Standing lengthwise on a toy car's centre line, this piece carries a 14 g solar panel and a small roof, and holds down a loose engine cover. From the deck's top above the rear axle (x forward), it meets: a deck opening 5.4 x 2.4 mm at x 33.1; a 2.5 mm hoop across the car at x 28, solid up to 38.5 mm and slotted 2.4 mm wide above; the cover's top, 19.2 mm high at x 37 and rising forward at 18.5°, notched behind x 37.2; the roof's underside at 53 mm, with an opening 3.9 mm long at x 21.5; and the panel seat's underside, falling forward at 43° through x 34.3, height 56.5, with an opening 11.9 mm long there. Both openings are 2.4 mm wide; 20,000 a year.

Everything this piece meets crosses the car's centre plane, so a single laser-cut sheet of 2.5 mm plywood can do all the jobs, with each angle in its outline.

It drops over the hoop with a 2.4 mm slot that runs up to 39 mm. Each piece then keeps the other upright. A leg passes through the cover's notch to a 5.5 mm tab in the deck. Ahead of the leg, a shoulder 2.5 mm long follows the cover's slope and shuts it in.

At the top, a 20 mm edge at 43° carries the panel's seat, with a 12 mm tab against twisting. The roof weighs almost nothing and gets a 4 mm tab on a level edge that reaches back to x 12. Below that edge the outline slants away to the hoop, which saves wood and keeps the look light.

The part in FreeCAD (millimetres):

```python
"""Fin, drawn lying flat: x points forward from the rear axle, y is the height above the deck's top, and z is the thickness, across the car."""

from math import cos, radians, sin, tan
import FreeCAD as App
import Part
from FreeCAD import Vector

PLY = 2.5  # basswood three-ply, as gauged for each batch (2.3 to 2.7): the width of the slots follows it, their length and the holes don't
GRIP = 0.1  # a slot is this much under its tab, both ways
SLOT = PLY - GRIP
LEAD_IN = 0.4  # chamfer on the end of every tab
SHORT_TAB = 5.5
HOOP_X = 28
HOOP_FRONT = HOOP_X + PLY / 2
HOOP_HALVING = 39  # where the slots of hoop and fin meet
COVER_SLOPE = 18.5
COVER_H = 14  # its underside at the roll hoop
PANEL_SLOPE = 43
PANEL_AT = (55, 42)  # low edge of its back
FIN_LEG_X = 37  # front of the leg that passes the engine cover
FIN_SHOULDER_X = 39.5
FIN_WAIST = (37.5, 42, 10)
FIN_TAB_X = (HOOP_FRONT + FIN_LEG_X) / 2
FIN_BRACKET = [(12, 50, 1), (24, 32, 1)]  # under the roof
FIN_SLOPE_L = 20
ROOF_TOP = 55.5
ROOF_SLOT_X = 21.5
ROOF_TAB = 4
MOUNT_UP = 25  # middle of the panel seat, up the panel's slope
MOUNT_TAB = 12
PAD = (26, 9, 1)


def outline(corners):
    """A face through (x, y) or (x, y, radius) corners."""
    points = [Vector(corner[0], corner[1], 0) for corner in corners]
    starts, ends, arcs = [], [], []
    for i, corner in enumerate(corners):
        start = end = points[i]
        arc = []
        if len(corner) == 3:
            radius = corner[2]
            back = (points[i - 1] - points[i]).normalize()
            ahead = (points[(i + 1) % len(points)] - points[i]).normalize()
            half_angle = back.getAngle(ahead) / 2
            start = points[i] + back * (radius / tan(half_angle))
            end = points[i] + ahead * (radius / tan(half_angle))
            middle = points[i] + (back + ahead).normalize() * (radius / sin(half_angle) - radius)
            arc = [Part.Arc(start, middle, end).toShape()]
        starts.append(start)
        ends.append(end)
        arcs.append(arc)
    edges = []
    for arc, end, following in zip(arcs, ends, starts[1:] + starts[:1]):
        edges += arc + [Part.LineSegment(end, following).toShape()]
    return Part.Face(Part.Wire(edges))


def both_sides(half):
    """The whole outline of a cross piece from one half."""
    return half + [(-x, y, *r) for x, y, *r in half[::-1] if x]


def tab(length, height=PLY):
    """A tab that hangs from the x axis."""
    half = [(length / 2, LEAD_IN), (length / 2, LEAD_IN - height), (length / 2 - LEAD_IN, -height)]
    return outline(both_sides(half))


def cover_h(x):
    """Height of the engine cover's underside."""
    return COVER_H + (x - HOOP_FRONT) * tan(radians(COVER_SLOPE))


def under_panel(up, below):
    """x and height of a place up the panel's slope and below its back."""
    a = radians(PANEL_SLOPE)
    return PANEL_AT[0] - up * cos(a) - below * sin(a), PANEL_AT[1] + up * sin(a) - below * cos(a)


FIN_PEAK = under_panel(MOUNT_UP + FIN_SLOPE_L / 2, PAD[2] + PLY)

over_cover = PLY / cos(radians(COVER_SLOPE))
slot_rear, slot_front = HOOP_X - SLOT / 2, HOOP_X + SLOT / 2
profile = [(slot_front, 0), (FIN_LEG_X, 0), (FIN_LEG_X, cover_h(FIN_LEG_X) + over_cover), (FIN_SHOULDER_X, cover_h(FIN_SHOULDER_X) + over_cover), FIN_WAIST,
           under_panel(MOUNT_UP - FIN_SLOPE_L / 2, PAD[2] + PLY), FIN_PEAK, (FIN_PEAK[0], ROOF_TOP - PLY), (FIN_BRACKET[0][0], ROOF_TOP - PLY), *FIN_BRACKET,
           (slot_rear, FIN_BRACKET[1][1], LEAD_IN), (slot_rear, HOOP_HALVING), (slot_front, HOOP_HALVING)]
fin = outline(profile).extrude(Vector(0, 0, PLY))

tabs = []
for length, (x, y), turn in [(SHORT_TAB, (FIN_TAB_X, 0), 0),
                             (ROOF_TAB, (ROOF_SLOT_X, ROOF_TOP - PLY), 180),
                             (MOUNT_TAB, under_panel(MOUNT_UP, PAD[2] + PLY), 180 - PANEL_SLOPE)]:
    place = App.Placement(Vector(x, y, 0), App.Rotation(Vector(0, 0, 1), turn))
    tabs.append(tab(length).extrude(Vector(0, 0, PLY)).transformed(place.toMatrix()))

result = fin.multiFuse(tabs).removeSplitter()
Part.show(result)
```
